Two equal links, one on each side of a 2 mm thick cradle, form the upper half of the toggle that closes a circuit breaker; each joins a 3 mm pin in the cradle to a 3 mm knee pin 20 mm away, in the 2.1 mm between the cradle's face and the lower link. When the breaker is closed the links must come to rest on a 6 mm steel sleeve, whose centre is then 8.1 mm along from the cradle's pin and 14 mm to the side, so that the toggle stops 9° short of straight. The springs' 200 N and the lower links' 220 N then press on the pair lengthwise, 210 N a link, and a further 53 N at the knee pushes the pair against the sleeve; 200,000 links are needed a year.

A flat link does the whole job, and the same stamping fits both sides of the cradle. It is pierced and blanked in one stroke from 1.5 mm C45, which leaves 0.6 mm of the 2.1 mm space for play.

The two 3.1 mm holes are 20 mm apart and 0.1 mm over the 3 mm pins. The lengthwise load is light for the steel, 210 / (3 x 1.5) = 47 MPa in the bore. But the knee turns under that load at every operation, so the link is hardened to 45 HRC against wear.

A lug on one side makes the stop. Its end is 11 mm from the line of the holes, where it meets the 6 mm sleeve, and has a flat about 3 mm long there. The pair presses on the sleeve with 53 x 20 / 8.1 = 130 N. Without the lug the knee would run through the straight position and fold the other way, and the opening pull would have to force it back.

The model, in build123d:

```python
"""Upper link."""

from math import acos, atan2, degrees, dist
from build123d import *

CROSSBAR = (0, 18.6)
CRANK = (12, -2.5)
SHEET = 1.5
PLAY = 0.1
CRADLE = (18.2, 45)
HANGER = (2.9, 50.3)
UPPER_L, LOWER_L = 20, 15.5
PIN_D = 3
SLEEVE_D = 6
CUT = Mode.SUBTRACT


def shifted(origin, offset, angle=0):
    """The point at an offset from the origin, the offset turned by the angle."""
    return tuple(Vector(origin) + Vector(offset).rotate(Axis.Z, angle))[:2]


def seen_from(origin, point, angle=0):
    return shifted((0, 0), Vector(point) - Vector(origin), -angle)


def bearing(a, b):
    return degrees(atan2(b[1] - a[1], b[0] - a[0]))


def knee(crank_pin):
    """Where the upper and lower links meet."""
    span = dist(HANGER, crank_pin)
    fold = degrees(acos((UPPER_L**2 + span**2 - LOWER_L**2) / (2 * UPPER_L * span)))
    return shifted(HANGER, (UPPER_L, 0), bearing(HANGER, crank_pin) - fold)


KNEE_ON = knee(shifted(CROSSBAR, CRANK))
LUG = seen_from(HANGER, CRADLE, bearing(HANGER, KNEE_ON))  # at ON the lug lies against the cradle's sleeve
UPPER_OUTLINE = [(-3.8, -3.8, 3.6), (UPPER_L + 3.8, -3.8, 3.7), (UPPER_L + 3.8, 2.5, 3.7),
                 (LUG[0] + 2.5, LUG[1] - SLEEVE_D / 2, 2), (LUG[0] - 2.5, LUG[1] - SLEEVE_D / 2, 2), (3, 3.8, 2), (-3.8, 3.8, 3.6)]


def outline(corners):
    """A polygon with its corners rounded."""
    with BuildSketch() as sketch:
        Polygon(*[corner[:2] for corner in corners], align=None)
        for x, y, *radius in corners:
            if radius:
                fillet(sketch.vertices().sort_by_distance((x, y, 0))[0], radius[0])
    return sketch.sketch


corners = UPPER_OUTLINE
thickness = SHEET
holes = [((x, 0), PIN_D + PLAY) for x in (0, UPPER_L)]

with BuildPart() as piece:
    with BuildSketch():
        add(outline(corners))
        for centre, d in holes:
            with Locations(centre):
                Circle(d / 2, mode=CUT)
    extrude(amount=thickness / 2, both=True)

result = piece.part
```
